A grinding disc with a 22.23 mm bore is to run on a motor shaft of 24 mm diameter and 50 mm length, with its inner face 126 mm from the shaft's shoulder. The shaft has an 8 mm key and an M8 thread, 19 mm deep, in its end; the disc is held from outside by a nut on an M16 stud, and disc hubs can be as thin as 3 mm. The motor gives 18 N m at its peak and 2,870 rpm, wet concrete dust is everywhere, and discs are changed by hand with spanners; 300 a year.

The disc stands 76 mm beyond the shaft's end, so any looseness shows as runout. I bore the arbor to 24 mm and draw it against the shaft's shoulder with an M8 x 60 screw, which reaches 15 mm into the shaft. The key carries the torque.

That screw goes in from the disc's side. The tap hole for M16 is 14 mm wide, and the 13 mm screw head passes through it to a seat at 95 mm. The stud then closes the same hole.

The body is 44 mm thick, with 6.7 mm of wall above the keyway. It ends in a 70 mm flange, 8 mm thick, that backs the disc. The spigot for the disc's bore stands out by only 2.5 mm, so the nut still clamps a 3 mm hub. Two flats, 36 mm apart, hold the arbor while the nut is loosened.

The M16 thread is right-handed, so the disc must turn anticlockwise, seen from the nut; the other way, its drag can unscrew the nut and throw the disc. The motor is three-phase, and in the usual connection it turns clockwise, seen from its shaft end. I have therefore asked the designer of the motor's lead to swap two phases in its plug: L1 goes to contact 2 and L2 to contact 1. The supply itself can be connected the wrong way round, so the direction must still be checked before a disc goes on.

C45 is turned in line with the bore, slotted, milled and blackened. The keyway ends at 48 mm in a blind bore, and against solid metal the slotting tool would have no room to run out. The bore therefore has a turned groove there, 32 mm in diameter, from 48 to 53 mm; this leaves 6 mm of wall.

The part in CadQuery (millimetres):

```python
"""Arbor. The draw screw pulls it against the shoulder of the motor's shaft."""

import cadquery as cq

PITCH = {4: 0.7, 5: 0.8, 6: 1, 8: 1.25, 10: 1.5, 12: 1.75, 16: 2, 20: 2.5}
CLEARANCE = {4: 4.5, 5: 5.5, 6: 6.6, 8: 9, 10: 11, 12: 13.5, 20: 24}  # ISO 273
LEAD_IN = 0.5
FIT = 0.04  # comes off small pilots and sliding shafts

KEY_PROUD = {4: 1.5, 5: 2, 6: 2.5, 8: 3, 10: 3}  # DIN 6885
SPINDLE_D = 24
SPINDLE_LONG = 50
DRAW_SCREW = 8
DRAW_HEAD = 95
ARBOR_LONG = 126
DISC_BORE = 22.23


def turned(profile):
    """Revolves a closed profile of (diameter, station)."""
    return (
        cq.Workplane("XZ")
        .polyline([(d / 2, z) for d, z in profile])
        .close()
        .revolve(360, (0, 0), (0, 1))
    )


def keyway_top(shaft, key):
    return shaft / 2 + KEY_PROUD[key] + 0.3


ARBOR_D, ARBOR_FLATS, ARBOR_END = 44, 36, ARBOR_LONG + 2.5  # the short spigot lets the nut clamp hubs from 3 thick
STUD = 16  # right-hand thread, so the disc must turn anticlockwise, seen from the nut
RELIEF_D = 32  # groove at the keyway's end, in which the slotting tool runs out
KEY = 8
SPIGOT_D = DISC_BORE - FIT

outside = [
    (0, 0),
    (ARBOR_D - 2 * LEAD_IN, 0),
    (ARBOR_D, LEAD_IN),
    (ARBOR_D, ARBOR_LONG - 8),
    (70, ARBOR_LONG - 8),
    (70, ARBOR_LONG),
    (SPIGOT_D, ARBOR_LONG),
    (SPIGOT_D, ARBOR_END - LEAD_IN),
    (SPIGOT_D - 2 * LEAD_IN, ARBOR_END),
    (0, ARBOR_END),
]
inside = [
    (0, 0),
    (SPINDLE_D + 1, 0),
    (SPINDLE_D, 0.5),
    (SPINDLE_D, SPINDLE_LONG - 2),
    (RELIEF_D, SPINDLE_LONG - 2),
    (RELIEF_D, SPINDLE_LONG + 3),
    (SPINDLE_D, SPINDLE_LONG + 3),
    (SPINDLE_D, SPINDLE_LONG + 6),
    (0, SPINDLE_LONG + 6),
]

keyway = (
    cq.Workplane("XY")
    .box(keyway_top(SPINDLE_D, KEY), KEY, SPINDLE_LONG - 2, centered=(False, True, False))
)

# for a spanner
flats = (
    cq.Workplane("XY", origin=(0, 0, 64))
    .pushPoints([(0, side * (ARBOR_FLATS / 2 + 5)) for side in (1, -1)])
    .rect(52, 10)
    .extrude(90 - 64)
)

arbor = turned(outside).cut(turned(inside)).cut(keyway).cut(flats)

# clearance and head of the draw screw, then the stud's thread
arbor = (
    arbor.faces(">Z")
    .workplane(origin=(0, 0, ARBOR_END))
    .cboreHole(CLEARANCE[DRAW_SCREW], STUD - PITCH[STUD], ARBOR_END - DRAW_HEAD)
    .faces(">Z")
    .workplane(origin=(0, 0, ARBOR_END))
    .hole(STUD, ARBOR_END - (ARBOR_LONG - 24))
)

result = arbor
```
